One part, three places: two of these grip the lower yoke of a transformer core and stand on the floor; a third hangs upside down at the upper yoke and carries the terminals. 3,000 a year.

Measure from the core's face, the core's middle, and the surface on which the part stands.

- Core: 200 mm long, yoke from 5 to 45 mm high. Bolts in 9.6 mm insulating sleeves at 0 and ±80 mm, 25 mm high.
- Floor: M6 studs at ±100 mm, 15 mm out from the core. In the upper place, one of these points takes an M6 earth stud.
- Terminal strip: two M3 screws at ±20.25 mm, also 15 mm out.
- Coil formers overhang from 45 mm up. Air slots in the floor begin 33 mm out and must stay open.

A screwdriver presses on the terminals with 100 N, 21.5 mm out; the lower pair carries 20 kg. It must conduct to earth.

The part must conduct where studs and lugs bear on it, so paint is out. Galvanised DX51D resists rust and stays conductive. An angle in 2 mm sheet, laser cut and bent, gives one leg for the core and one for floor or terminals.

The upright leg is 40 mm high, which covers most of the yoke and stays 5 mm below the coil formers. The flange reaches 30 mm out, so the studs sit in its middle. At 230 mm long it leaves 15 mm beyond them. The outer bolts lie only 20 mm from the studs, so the weight hardly bends it.

All holes are in every piece, so one pattern fits all three places: three of 10.5 mm for the sleeves, two of 8 mm for M6 and two of 3.4 mm for M3.

The screwdriver bends the flange with 100 N × 19.5 mm. If only 60 mm of its length shares that, the stress is about 50 MPa.

The model, in FreeCAD:

```python
"""Clamp angle."""

import math

import FreeCAD as App
import Part
from FreeCAD import Vector

THICK = 2
FOOT_X = 100
LIMB = 40
LIMB_X = (2 * LIMB, 0, -2 * LIMB)
CLAMP_L, CLAMP_W, CLAMP_H, CORE_LIFT = 230, 30, 40, 5
CLAMP_HOLE, MOUNT_HOLE, STRIP_HOLE = 10.5, 8, 3.4
POLE_PITCH = 13.5
STRIP_SCREW_X = 1.5 * POLE_PITCH
CLAMP_BOLT_Z = CORE_LIFT + LIMB / 2
FLANGE_HOLES = [(FOOT_X, MOUNT_HOLE), (STRIP_SCREW_X, STRIP_HOLE)]


def folded(width, height, t):
    """Section of a sheet bent to an L with these outer sizes; the inside radius is one thickness."""
    inner = 1.5 * t - t / 2
    outer = 1.5 * t + t / 2

    def bend(radius):
        mid = outer - radius * math.sqrt(0.5)
        return (
            Vector(0, outer, outer - radius),
            Vector(0, mid, mid),
            Vector(0, outer - radius, outer),
        )

    in_foot, in_mid, in_limb = bend(inner)
    out_foot, out_mid, out_limb = bend(outer)
    foot = Part.makePolygon([out_foot, Vector(0, width, 0), Vector(0, width, t), in_foot])
    limb = Part.makePolygon([in_limb, Vector(0, t, height), Vector(0, 0, height), out_limb])
    inside = Part.Arc(in_foot, in_mid, in_limb).toShape()
    outside = Part.Arc(out_limb, out_mid, out_foot).toShape()
    return Part.Face(Part.Wire(foot.Edges + [inside] + limb.Edges + [outside]))


section = folded(CLAMP_W, CLAMP_H, THICK)
section.translate(Vector(-CLAMP_L / 2, 0, 0))
part = section.extrude(Vector(CLAMP_L, 0, 0))

holes = [
    Part.makeCylinder(CLAMP_HOLE / 2, THICK, Vector(x, 0, CLAMP_BOLT_Z), Vector(0, 1, 0))
    for x in LIMB_X
]
for x, d in FLANGE_HOLES:
    for hole_x in (-x, x):
        holes.append(Part.makeCylinder(d / 2, THICK, Vector(hole_x, CLAMP_W / 2, 0)))

result = part.cut(holes)
Part.show(result)
```
